Two level bars, one above the other, join the posts of a portal over a laser cutter and hold its projector. If a bar sags or twists, the projected cutting lines move.

Datum: the machine's middle plane and the bar's mid-height.

- Posts: folded channels, open toward each other. Their outer walls leave 2,398 mm between them.
- Each post takes two M6 screws from the front, 1,175 mm from the middle plane and 22 mm above and below mid-height.
- The projector's plate takes one M6 screw at 120 mm left and one at 140 mm right, at mid-height.
- The back of the bar cannot be reached with a spanner once it is up.
- Load: 25 N near the middle. Sag at most 1 mm, own weight included.
- 400 a year.

Over 2.35 m the bar's own weight matters as much as the projector's, so a hollow section is right. Box tube of 70 x 30 x 1.5 mm in S235, set on edge, has an I of about 174,000 mm⁴. The 25 N load bends it 0.2 mm and its own weight another 0.2 mm, well inside 1 mm.

The 70 mm height also makes room for two screws 44 mm apart at each end, which stop the bar from turning on the post. At 2,384 mm long it leaves 7 mm to each post's outer wall.

A 1.5 mm wall holds barely more than one turn of an M6 thread, and no nut can be reached behind. The front wall therefore has six 9 mm holes for blind rivet nuts, and the rear wall stays whole. Sawing and drilling are all the work there is before coating.

CAD program (CadQuery, mm):

```python
"""Crossbar."""

import cadquery as cq

HALF = 1150
RIVET_HOLE = {3: 5, 5: 7, 6: 9, 8: 11}
X_POST = HALF + 2
POST_SLOT_X = 23
BAR, BAR_WALL, BAR_R, BAR_LENGTH, BAR_ZS, BAR_BOLT = (30, 70), 1.5, 3, 2384, (1980, 2180), 22
X_PROJECTOR = 10
Z_PROJECTOR = 2080
PLATE_BOLTS = [(x, z - Z_PROJECTOR) for x in (-130, 130) for z in BAR_ZS]


def box_tube(length, width, height, wall, r):
    outer = cq.Workplane("XY").box(length, width, height).edges("|X").fillet(r)
    inner = (
        cq.Workplane("XY")
        .box(length, width - 2 * wall, height - 2 * wall)
        .edges("|X")
        .fillet(r - wall)
    )
    return outer.cut(inner)


def make_crossbar():
    bar = box_tube(BAR_LENGTH, *BAR, BAR_WALL, BAR_R)
    return (
        bar.copyWorkplane(cq.Workplane("XZ", origin=(0, -BAR[0] / 2, 0)))
        .rarray(2 * (X_POST + POST_SLOT_X), 2 * BAR_BOLT, 2, 2)
        .circle(RIVET_HOLE[6] / 2)
        .cutBlind(-2 * BAR_WALL)
        .pushPoints([(X_PROJECTOR + x, 0) for x, _ in PLATE_BOLTS[::2]])
        .circle(RIVET_HOLE[6] / 2)
        .cutBlind(-2 * BAR_WALL)
    )


result = make_crossbar()
```
